- Needed: 100,000 a year of the first driven wheel in a servo's gear train.
- Driven by a brass motor pinion: 9 teeth, module 0.3, 20 degrees, shift +0.4, axes 8.43 mm apart. Reduction about 5.2.
- It turns as one with a bronze pinion on its own axis: 11 teeth, module 0.3, shift +0.45, rising from its top. The pinion's lower end can be turned down to 3.5 mm across the teeth. The pinion carries the bearing bore.
- Datum: the wheel's underside. The motor pinion spans z -0.4 to 1.4. A fixed bush ends at z -0.1, and other gears turn above z 1.4.
- Load: 0.06 N m at stall. Speed up to 3,540 rpm, greased.

The ratio gives 47 teeth, with a shift of -0.4 to balance the pinion's. The tips are 14.46 mm across.

At stall the teeth carry 0.06 N m / 7.05 mm = 8.5 N, so brass with a 1 mm face is enough. That face stays 0.4 mm inside the motor pinion's ends and 0.4 mm below the nearest gear above.

The joint to the bronze pinion matters more than the teeth. A plain press fit would squeeze the pinion's bore onto its pin. The hole is broached to the pinion's own tooth form instead, tight by 0.01 mm on the flanks only and free at tips and roots. Torque passes through the tooth shape.

The pinion's ends are staked over to hold it. A sink in the underside, 4.2 mm across and 0.15 mm deep, takes the spread metal, because the bush below is only 0.1 mm away.

The part in CadQuery (millimetres):

```python
"""Wheel 1."""

import math
import cadquery as cq

MESH_0 = dict(module=0.3, pinion=9, wheel=47, shift=0.4, face=1, backlash=0.08)
MESH_1 = dict(module=0.3, pinion=11, wheel=49, shift=0.45, face=1.8, backlash=0.05)
PRESSURE_ANGLE, PINION_THINNED, ROOT_ROUND = 20, 0.02, 0.3  # the wheels take the rest of the backlash; ROOT_ROUND is in modules
STUB_1 = 3.5
FLANK_PRESS, STUB_PLAY = 0.01, 0.04  # a stub is tight on its flanks and free on tips and roots
STAKE_H = 0.15
STAKE_SINK_D = 4.2


def tip_d(module, teeth, shift):
    return module * (teeth + 2 + 2 * shift)


def root_d(module, teeth, shift):
    return module * (teeth - 2.5 + 2 * shift)


def polar(r, angle):
    return r * math.cos(angle), r * math.sin(angle)


def spur(module, teeth, shift, thinned, across=None, root_play=0):
    """Outline of an involute gear with round roots and a tooth on +x; across cuts the tips back to that diameter."""
    alpha, pitch_r = math.radians(PRESSURE_ANGLE), module * teeth / 2
    base_r, root_r = pitch_r * math.cos(alpha), (root_d(module, teeth, shift) + root_play) / 2
    tip_r = (across or tip_d(module, teeth, shift)) / 2
    thickness = module * (math.pi / 2 + 2 * shift * math.tan(alpha)) - thinned

    def flank(r, side, turn):
        roll = math.acos(min(base_r / r, 1))
        half = thickness / (2 * pitch_r) + (math.tan(alpha) - alpha) - (math.tan(roll) - roll)
        return polar(r, turn + side * half)

    foot_r, pitch = root_d(module, teeth, shift) / 2 + ROOT_ROUND * module, 2 * math.pi / teeth
    mid_r = (foot_r + tip_r) / 2
    outline = cq.Workplane("XY").moveTo(*flank(foot_r, -1, 0))
    for k in range(teeth):
        turn = k * pitch
        outline = (
            outline
            .threePointArc(flank(mid_r, -1, turn), flank(tip_r, -1, turn))
            .threePointArc(polar(tip_r, turn), flank(tip_r, 1, turn))
            .threePointArc(flank(mid_r, 1, turn), flank(foot_r, 1, turn))
            .threePointArc(polar(root_r, turn + pitch / 2), flank(foot_r, -1, turn + pitch))
        )
    return outline.close()


def wheel_outline(mesh):
    return spur(mesh["module"], mesh["wheel"], -mesh["shift"], mesh["backlash"] - PINION_THINNED)


def stub_hole(mesh, stub_d):
    """The broached hole that takes a pinion's turned-down teeth. It touches only their flanks, so the pinion's bore stays open."""
    return spur(mesh["module"], mesh["pinion"], mesh["shift"], PINION_THINNED + FLANK_PRESS,
                across=stub_d + STUB_PLAY, root_play=STUB_PLAY)


wheel = (
    wheel_outline(MESH_0).extrude(MESH_0["face"])
    .cut(stub_hole(MESH_1, STUB_1).extrude(MESH_0["face"]))
    .cut(cq.Workplane("XY").circle(STAKE_SINK_D / 2).extrude(STAKE_H))
)

result = wheel
```
